Design the piece that joins a prosthetic hand to its hollow forearm. Origin: middle of the seam under the palm, z up, x toward the thumb, y toward the back.

- **Palm, z = 0:** outline x −39 to 33, y −24 to 22. M3 threads at (−6.75, 5) and (±13, −11.5); pegs 4 mm thick and 3 mm long at (±17, −1).
- **Forearm collar, from z = −18 down:** outline x −33 to 33.5, y ±25.5. Oval bore x −29 to 29.5, y ±21.5, 20 mm deep. M3 screws come through its 4 mm wall at z = −28, from both sides and the back.
- **D-sub socket:** faces down, flange at z = −22, centred on (0, −5), screws 25 mm apart in x. Its wires leave to the back between x = −21 and 8, and turn up under the cover into the palm, which is open behind y = 11.7.
- **Back cover:** 2.1 mm thick, lies over this piece's back and little-finger side with a 0.4 mm gap, down to z = −18. One M3 screw at (15, 19.5, −10), from behind, through a boss 8.6 mm across that stands on this piece at y = 19.5.

The palm may be pushed with 50 N, 50 mm above the seam. Indoor use, 30 a year.

Two different outlines meet here, so the upper 18 mm tapers from the palm's toward the collar's. It ends at x −30.5 to 33, y −24.5 to 22, up to 3.5 mm inside the collar's outline, because the cover lies over it. Below it an oval spigot, 18 mm long, enters the collar with 0.3 mm play a side and a 1 mm lead-in.

The push bends the spigot's root with 50 N × 68 mm. On a 3 mm wall that is under 1 MPa, so plain PLA is enough. Screws need more depth than the wall gives, so ribs 8 mm wide stand behind the three collar inserts and a boss behind the cover's.

The floor under the palm is 4 mm thick, with 3.4 mm screw holes and 4.6 mm holes for the pegs. Two posts carry the D-sub and run out to the wall.

I print it in filament, standing on the palm face. The wire window in the back then closes upward as a gable and needs no support.

The part in FreeCAD (millimetres):

```python
"""Wrist adapter."""

import math
import FreeCAD as App
import Part
from FreeCAD import Vector

WRIST_Z = 336  # wrist seam above the table
WRIST_ROWS = [(-18, -30.5, 33, -24.5, 22, 2.5, 2.7, 0), (-10, -34, 33, -24.5, 22, 2.7, 3.1, 0), (0, -39, 33, -25, 22, 3, 3.6, 0)]
FOREARM_ROWS = [  # z from the table
    (30, -37.5, 66.5, -42, 42, 2.3, 2.3, 0),
    (52, -38.7, 66.5, -42, 42, 2.3, 2.3, 0),
    (70, -39.7, 66, -42, 42, 2.3, 2.3, 0),
    (88, -40, 64.5, -41.5, 41.5, 2.3, 2.3, 0),
    (124, -38.5, 59.5, -39.5, 39.5, 2.3, 2.3, 0),
    (160, -36, 54, -37, 37, 2.3, 2.3, 0),
    (196, -34, 49, -34, 34, 2.3, 2.3, 0),
    (237, -32.5, 42.5, -30, 30, 2.3, 2.3, 0),
    (280, -32.5, 36, -26.5, 26.5, 2.4, 2.4, 0),
    (318, -33, 33.5, -25.5, 25.5, 2.5, 2.5, 0),
]
BAY_X = -6.75  # the four finger actuators
PRINT_PLAY = 0.3  # a side, between two prints
CLEAR_D = 3.4
INSERT_D = 4
GRIP = 4  # what an M3 x 8 passes before its insert
COVER_GAP = 0.4
COVER_WRIST_SCREW = Vector(15, 19.5, -10)  # its seat on the wrist adapter
BOSS_D = 8.6
WRIST_SCREWS = [(BAY_X, 5), (-13, -11.5), (13, -11.5)]
WRIST_PEGS = [(-17, -1), (17, -1)]
PEG_D = 4
SPIGOT_L, SPIGOT_WALL, SPIGOT_RIB = 18, 3, (8, 6)
WINDOW = (-21, 8, 10, -4.5)  # the harness's way out of the hand: x from, x to, y from, z of its eaves
COUPLER_AT, COUPLER_POST = Vector(0, -5, -22), 5.4  # the socket that takes the forearm's harness, on two posts
SUB_D_PITCH = 25
COLLAR_Z = FOREARM_ROWS[-1][0] - 10  # three screws through the forearm's collar
PILOT = (1.7, 5.4)  # blind hole for a 2.2 x 6.5 thread-forming screw: across and deep; the D-sub's posts have it 1.5 deeper


def oval(x0, x1, y0, y1, front, back, mid, count=24):
    """A section from x0 to x1 and y0 to y1, widest at y = mid. front, back: 2 is an ellipse, 4 nearly square."""
    points = []
    for k in range(count):
        u, v = -math.sin(math.tau * k / count), math.cos(math.tau * k / count)
        full, depth = (back, y1 - mid) if v > 0 else (front, mid - y0)
        r = (abs(u) ** full + abs(v) ** full) ** (-1 / full)
        points.append(Vector((x0 + x1) / 2 + (x1 - x0) / 2 * r * u, mid + depth * r * v, 0))
    curve = Part.BSplineCurve()
    curve.interpolate(Points=points, PeriodicFlag=True, Parameters=[float(k) for k in range(count + 1)])
    return Part.Wire([curve.toShape()])


def even(rows, count, weight=1.0):
    """Rows at even steps, on curves that pass through the given ones and never overshoot them."""
    steps = [math.hypot(b[0] - a[0], weight * max(abs(v - u) for u, v in zip(a[1:5], b[1:5]))) for a, b in zip(rows, rows[1:])]
    rates = [[(v - u) / h for u, v in zip(a, b)] for a, b, h in zip(rows, rows[1:], steps)]
    slopes = [rates[0], *([2 * p * q / (p + q) if p * q > 0 else 0 for p, q in zip(a, b)] for a, b in zip(rates, rates[1:])), rates[-1]]
    out = []
    for i in range(count):
        s, k = i * sum(steps) / (count - 1), 0
        while k < len(steps) - 1 and s > steps[k]:
            s, k = s - steps[k], k + 1
        t, h = s / steps[k], steps[k]
        ends = zip(rows[k], rows[k + 1], slopes[k], slopes[k + 1])
        out.append([(1 + 2 * t) * (1 - t) ** 2 * a + t * (1 - t) ** 2 * h * p + t * t * (3 - 2 * t) * b + t * t * (t - 1) * h * q for a, b, p, q in ends])
    return out


def grown(row, by):
    """A row's section, larger all round."""
    z, x0, x1, y0, y1, *form = row
    section = oval(x0 - by, x1 + by, y0 - by, y1 + by, *form)
    section.translate(Vector(0, 0, z))
    return section


def sections(rows, count, by=0.0):
    return [grown(row, by) for row in even(rows, count)]


def block(dx, dy, dz, center):
    """A box centred on a point."""
    return Part.makeBox(dx, dy, dz, center - Vector(dx / 2, dy / 2, dz / 2))


def make_wrist_adapter():
    """Flange for the palm and oval spigot for the forearm."""
    low = WRIST_ROWS[0][0]
    mouth = FOREARM_ROWS[-1][1:]

    room = Part.Face(grown((low - SPIGOT_L, *mouth), -GRIP - PRINT_PLAY - SPIGOT_WALL))
    room = room.extrude(Vector(0, 0, SPIGOT_L - low - GRIP))
    for point, out in COLLAR_SEATS:
        width, depth = SPIGOT_RIB[0], 2 * (GRIP + SPIGOT_RIB[1])
        dx, dy = (depth, width) if abs(out.x) > 0.5 else (width, depth)
        room = room.cut(block(dx, dy, 60, point))
    # boss behind the cover's insert
    room = room.cut(block(SPIGOT_RIB[0], 2 * SPIGOT_RIB[1], 2 * SPIGOT_RIB[1] + 1, COVER_WRIST_SCREW))
    # posts of the harness's socket, which run out to the wall
    foot = COUPLER_AT + Vector(SUB_D_PITCH / 2, 0, 0)
    post = Part.makeCylinder(COUPLER_POST / 2, -COUPLER_AT.z, foot)
    post = post.fuse(Part.makeBox(20, COUPLER_POST, -COUPLER_AT.z, foot - Vector(0, COUPLER_POST / 2, 0))).removeSplitter()
    room = room.cut(post).cut(post.rotated(COUPLER_AT, Vector(0, 0, 1), 180))

    flange = Part.makeLoft(sections(WRIST_ROWS, 5), True, False, False, 8)
    spigot = Part.Face(grown((low, *mouth), -GRIP - PRINT_PLAY)).extrude(Vector(0, 0, 1 - SPIGOT_L))
    lead_in = Part.makeLoft([grown((low + k - SPIGOT_L, *mouth), k - 1 - GRIP - PRINT_PLAY) for k in (1, 0)], True)
    adapter = flange.fuse(spigot).fuse(lead_in).removeSplitter()
    adapter = adapter.cut(room)

    x0, x1, y, z = WINDOW
    gable = [(x0, 1), (x0, z), ((x0 + x1) / 2, z - (x1 - x0) * 0.43), (x1, z), (x1, 1), (x0, 1)]  # gabled, so that it prints without support
    window = Part.Face(Part.makePolygon([Vector(a, y, b) for a, b in gable]))
    cuts = [window.extrude(Vector(0, 20, 0))]
    for x, y in WRIST_SCREWS:
        cuts.append(Part.makeCylinder(CLEAR_D / 2, GRIP, Vector(x, y, -GRIP)))
    for x, y in WRIST_PEGS:
        cuts.append(Part.makeCylinder(PEG_D / 2 + PRINT_PLAY, GRIP, Vector(x, y, -GRIP)))
    cuts.append(Part.makeCylinder(BOSS_D / 2 + COVER_GAP, 6, COVER_WRIST_SCREW, BACK))
    for point, out in ADAPTER_INSERTS:
        cuts.append(Part.makeCylinder(INSERT_D / 2, 14, point - out * 7, out))
    for point in COUPLER_SEATS:
        cuts.append(Part.makeCylinder(PILOT[0] / 2, PILOT[1] + 1.5, point))
    for tool in cuts:
        adapter = adapter.cut(tool)
    return adapter.removeSplitter()


BACK = Vector(0, 1, 0)
_, _LEFT, _RIGHT, _, _REAR, *_ = FOREARM_ROWS[-1]
COLLAR_SEATS = [  # point and outward direction
    (Vector(_LEFT, 0, COLLAR_Z - WRIST_Z), Vector(-1, 0, 0)),
    (Vector(_RIGHT, 0, COLLAR_Z - WRIST_Z), Vector(1, 0, 0)),
    (Vector((_LEFT + _RIGHT) / 2, _REAR, COLLAR_Z - WRIST_Z), BACK),
]
ADAPTER_INSERTS = [*((p - out * (GRIP + PRINT_PLAY), out) for p, out in COLLAR_SEATS), (COVER_WRIST_SCREW, BACK)]
COUPLER_SEATS = [COUPLER_AT + Vector(side * SUB_D_PITCH / 2, 0, 0) for side in (-1, 1)]

result = make_wrist_adapter()
Part.show(result)
```
